This jaw presses an overhead conductor into the V of a clamp's hook. It sits on the end of a turning screw and must not turn itself. Datum: the screw's axis is z, and z = 0 is the jaw's back, which meets a 30 mm boss when open.
- Screw end: 14.25 mm in diameter, its tip at z = 16, pushing on a loose steel washer 14 × 0.8 mm. A groove with a 10 mm floor runs from z = 3.3 to 10.8; the screw pulls the jaw back by it.
- Guide rail: 46 mm wide, from x = 22 to 29.5, parallel to the screw.
- Hook: 42 mm wide inside, with V faces at 25° that the jaw must enter to grip a 4 mm conductor.
- Push 8.3 kN, up to 12.5 kN freshly greased; pull up to 11.5 kN.
- Conductors are often oxidised.
- 3,000 a year.

A block with two cheeks suits gravity die casting in A356-T6, with the working faces milled afterwards.

The cheeks are 47.2 mm apart, 0.6 mm clear of the rail on each side, and about 5 mm thick. They stop the jaw from turning.

The socket is 14.5 mm wide and 16.8 mm deep, so the steel washer lies on its floor and spreads the thrust. Above it 6.4 mm of metal remains under the gripping face's grooves. Two opposite pads are spot-faced and drilled for M8 dog-point screws at z = 7.5, whose dogs run in the screw's groove and pull the jaw open.

The top has a flat 15 mm wide, and beyond it the face falls away at 35°. That is steeper than the hook's 25°, so the flat reaches deep into the V. Grooves 1.25 mm deep at 3 mm pitch bite through oxide. They run along the conductor, and a thin one beds in the middle groove.

The model, in CadQuery:

```python
"""C jaw."""

from math import radians, tan
import cadquery as cq

DRAFT = 2
STOCK = 1
ROOT_R = 2
HOOK_W = 46
C_JAW_H, C_JAW_W, C_JAW_PART, CHEEK_PLAY = 24.5, 57, 14.5, 0.6
C_JAW_NOSE, C_JAW_FLAT, C_JAW_BACK, CHEEK_X, RELIEF_ANGLE = -17, 7.5, 20, 32, 35
C_JAW_ARCH = [(-12, 12, 1), (-6, 19, ROOT_R), (7, 19, ROOT_R), (10.5, 10.5, 1)]
HUB_D, PAD_W, PAD_Y, RETAINER_SPOT = 25, 14, 18.2, 11
RETAINER_Z = 7.5
RETAINER_D = 8
SOCKET_D, PILOT_L, DISC_T = 14.5, 16, 0.8  # the pilot turns on a steel washer on the socket's floor
TOOTH, TOOTH_H = 3, 1.25
C_GROOVES = [TOOTH * k for k in range(-2, 7)]


def c_jaw_profile(slope):
    """The jaw's side view, drawn across its whole width."""
    corners = [
        (C_JAW_NOSE - 1, 14),
        *[(x, z) for x, z, _ in C_JAW_ARCH],
        (CHEEK_X + 1, 14),
        (CHEEK_X + 1, C_JAW_H + 2),
        (2 / slope - C_JAW_FLAT, C_JAW_H + 2),
        (C_JAW_NOSE - 1, C_JAW_H + slope * (C_JAW_NOSE + C_JAW_FLAT - 1)),
    ]
    profile = cq.Workplane("XZ", origin=(0, C_JAW_W, 0)).polyline(corners).close().extrude(2 * C_JAW_W)
    for x, z, radius in C_JAW_ARCH:
        profile = profile.edges("|Y").edges(cq.selectors.NearestToPointSelector((x, 0, z))).fillet(radius)
    return profile


def c_jaw_body():
    crown = C_JAW_ARCH[1][1] + 0.5
    slope, gap = tan(radians(RELIEF_ANGLE)), HOOK_W / 2 + CHEEK_PLAY
    plan = (
        cq.Sketch()
        .push([((C_JAW_NOSE + CHEEK_X) / 2, 0)])
        .rect(CHEEK_X - C_JAW_NOSE, C_JAW_W)
        .push([(C_JAW_BACK + CHEEK_X / 2, 0)])  # the cheeks straddle the rail
        .rect(CHEEK_X, 2 * gap, mode="s")
        .reset()
        .vertices()
        .fillet(ROOT_R)
    )
    block = (
        cq.Workplane("XY", origin=(0, 0, C_JAW_PART))
        .placeSketch(plan)
        .extrude(C_JAW_H - C_JAW_PART, taper=DRAFT)
        .mirror("XY", (0, 0, C_JAW_PART), union=True)
    )

    # relief for the hook's V
    spread = 2 * C_JAW_PART * tan(radians(DRAFT))
    relief = (
        cq.Workplane(cq.Plane(origin=(C_JAW_FLAT, 0, C_JAW_H), xDir=(1, 0, -slope), normal=(slope, 0, 1)))
        .rect(CHEEK_X, 2 * gap + 0.4)
        .workplane(offset=C_JAW_PART)
        .rect(CHEEK_X + spread, 2 * gap + 0.4 + spread)
        .loft(ruled=True)
    )

    # hub
    hub = cq.Workplane("XY", origin=(0, 0, crown)).circle(HUB_D / 2).extrude(-crown, taper=DRAFT)

    # pads for the retaining screws
    pad = cq.Sketch().rect(PAD_W, 2 * (PAD_Y + STOCK)).vertices().fillet(ROOT_R)
    pads = cq.Workplane("XY", origin=(0, 0, crown)).placeSketch(pad).extrude(-crown, taper=DRAFT)

    return block.intersect(c_jaw_profile(slope)).cut(relief).union(hub).union(pads)


def grooves(places, z, depth):
    """90 degree grooves along y in the face at z."""
    return (
        cq.Workplane("XZ", origin=(0, C_JAW_W, 0))
        .pushPoints([(x, z) for x in places])
        .polygon(4, 2 * depth)
        .extrude(2 * C_JAW_W)
    )


socket = cq.Workplane("XY").circle(SOCKET_D / 2).extrude(PILOT_L + DISC_T)
spot = cq.Workplane("XZ", origin=(0, -PAD_Y, RETAINER_Z)).circle(RETAINER_SPOT / 2).extrude(2 * STOCK)
retainers = cq.Workplane("XZ", origin=(0, PAD_Y, RETAINER_Z)).circle(RETAINER_D / 2).extrude(2 * PAD_Y)

result = (
    c_jaw_body()
    .cut(grooves(C_GROOVES, C_JAW_H, TOOTH_H))
    .cut(socket)
    .cut(spot)
    .cut(spot.mirror("XZ"))
    .cut(retainers)
)
```
